We need the piece that a trailer jack stands on. A square tube, 50.8 mm across with 2.9 mm walls, rises from the middle of its upper face and stays joined to it for good. A 57.15 mm square sleeve slides on that tube and comes down to 5 mm above the same face, so keep the area round the tube flat and low.

The load is 35.6 kN straight down, on concrete or gravel. Once bedded in, the pressure on the ground should stay below 1.2 MPa. A slight permanent set on soft ground is tolerable to save steel; a collapse isn't. No corner may dig in where the ground is uneven. Rain runs down inside the tube and has to get out. It lives outdoors in road salt. 20,000 a year.

At 1.2 MPa, 35.6 kN needs 297 cm². A plate of 152 × 203 mm with 16 mm corners gives about 306 cm², or 1.16 MPa. It is S355, blanked and dished in a press, which suits 20,000 a year and keeps one thickness throughout. The tube is welded on and the pair is zinc plated together.

The plate is flat to a radius of 76 mm, which covers the weld and the sleeve. Beyond that it curves up at a 125 mm radius, so the ends rise 2.6 mm and the corners about 8 mm and don't dig in. A 10 mm hole in the middle drains the tube.

The plate is 8 mm thick. With even pressure the 76 mm overhang puts about 315 MPa into it at the tube's edge, below the 355 MPa yield. A 6 mm plate would see about 560 MPa there, about 5% past a full plastic hinge, which forms at 1.5 × 355 = 530 MPa. On soft ground its ends could fold up, and the brief rules out a collapse. The tube rises with the upper face, so the sleeve keeps its 5 mm and the jack stands 2 mm higher than on a 6 mm plate.

The model, in FreeCAD:

```python
"""Foot, with its underside at z = 0 and the face that carries the tube at z = FOOT_T."""

import math

import FreeCAD as App
import Part
from FreeCAD import Vector

FOOT_W, FOOT_L, FOOT_T, FOOT_CORNER = 152, 203, 8, 16
FOOT_FLAT_R, DISH_R, DISH_ANGLE = 76, 125, 32
DRAIN_D = 10


def arc_point(z, angle):
    """A point on the dished arc that leaves the flat at height z."""
    r, a = DISH_R - z, math.radians(angle)
    return Vector(FOOT_FLAT_R + r * math.sin(a), 0, DISH_R - r * math.cos(a))


def dish():
    """The foot's shape all round, before it is trimmed."""
    bottom, top = Vector(0, 0, 0), Vector(0, 0, FOOT_T)
    bottom_edge, top_edge = Vector(FOOT_FLAT_R, 0, 0), Vector(FOOT_FLAT_R, 0, FOOT_T)
    bottom_rim, top_rim = arc_point(0, DISH_ANGLE), arc_point(FOOT_T, DISH_ANGLE)
    profile = Part.Wire([
        Part.LineSegment(bottom, bottom_edge).toShape(),
        Part.Arc(bottom_edge, arc_point(0, DISH_ANGLE / 2), bottom_rim).toShape(),
        Part.LineSegment(bottom_rim, top_rim).toShape(),
        Part.Arc(top_rim, arc_point(FOOT_T, DISH_ANGLE / 2), top_edge).toShape(),
        Part.LineSegment(top_edge, top).toShape(),
        Part.LineSegment(top, bottom).toShape(),
    ])
    return Part.Face(profile).revolve(Vector(0, 0, 0), Vector(0, 0, 1), 360)


outline = Part.makeBox(FOOT_W, FOOT_L, 2 * DISH_R, Vector(-FOOT_W / 2, -FOOT_L / 2, -DISH_R))
upright = [e for e in outline.Edges if abs(e.tangentAt(e.FirstParameter).z) > 0.5]
outline = outline.makeFillet(FOOT_CORNER, upright)

drain = Part.makeCylinder(DRAIN_D / 2, FOOT_T + 2, Vector(0, 0, -1))

foot = dish().common(outline).cut(drain)

result = foot
Part.show(result)
```
